Inside the upper edge of a robot's thin steel skirt, something must hold the removable deck and keep the skirt in shape. From the base's centre, the skirt's inner face has a radius of 268.5 mm, with flats at x ±247.5 and y −258.5 mm; the deck lies on the skirt's edge, and its M5 screws come down at (±78, ±238) and (±237, ±78) mm. Switches at (±103, −215) mm hang through the deck with nuts 23 mm across flats, a lever must reach under the deck through a notch 56 mm wide in the middle of the rear flat, and hands need an opening at least 400 mm wide. A leaning person may load 200 mm of the rim with 400 N. Build rate: 200 a year, wiped wet.

A flat ring welded into the skirt does both jobs, so I laser-cut it from 1.9 mm DC01, which welds well to a steel skirt, and powder coat the two together. It follows the skirt's outline with a gap of 0.1 mm.

The ring is about 28 mm wide. That leaves room for eight pressed-in M5 nuts, which give thin sheet a thread that survives repeated service, and keeps 438 mm open between the side flats. If the deck bears on the inner edge only, 400 N × 28.4 mm over 200 mm of rim gives 11,360/120 = 95 MPa, below the steel's yield.

Circles of 32 mm clear the switch nuts, whose corners measure 26.6 mm; the ring is still 14 mm wide beside them. At the rear, a cut 56 mm wide lets the lever in under the deck.

The model, in build123d:

```python
"""Top ring."""

from build123d import *

SKIN = 1.52
SHEET = 1.9
CLINCH = {4: (5.4, 7.9), 5: (6.4, 8.7)}  # self-clinching nuts: shank, body


def quad(x, y):
    return [(sx * x, sy * y) for sy in (-1, 1) for sx in (-1, 1)]


def pair(x, y):
    return [(-x, y), (x, y)]


BASE_R, SIDE, REAR = 270, 249, 260  # radius, and the flats from the middle
KINK_R = 3  # inside the creases between arcs and flats
WELD_GAP = 0.1
PRY_W = 56
DECK_SCREWS = quad(78, 238) + quad(237, 78)
BUTTON_X = 103
BUTTON_Y = -215
TOP_RING_W = 30


def plan(inset):
    """The base's outline, drawn in by inset."""
    with BuildSketch() as outline:
        Circle(BASE_R - inset)
        with Locations((0, inset - REAR)):
            Rectangle(2 * (SIDE - inset), 3 * BASE_R, align=(Align.CENTER, Align.MIN), mode=Mode.INTERSECT)
        if inset < KINK_R:
            fillet([v for v in outline.vertices() if v.Y < BASE_R / 2 and abs(v.X) > 1], KINK_R + SKIN - inset)
    return outline.sketch


def spots(places, d):
    """Circles of one diameter."""
    with BuildSketch() as circles:
        with Locations(*places):
            Circle(d / 2)
    return circles.sketch


with BuildPart() as ring:
    with BuildSketch():
        add(plan(SKIN + WELD_GAP))
        add(plan(TOP_RING_W), mode=Mode.SUBTRACT)
        with Locations(*pair(BUTTON_X, BUTTON_Y)):
            Circle(16, mode=Mode.SUBTRACT)
        with Locations((0, -REAR)):
            RectangleRounded(PRY_W, 18, 2, mode=Mode.SUBTRACT)
        add(spots(DECK_SCREWS, CLINCH[5][0]), mode=Mode.SUBTRACT)
    extrude(amount=SHEET)

result = ring.part
```
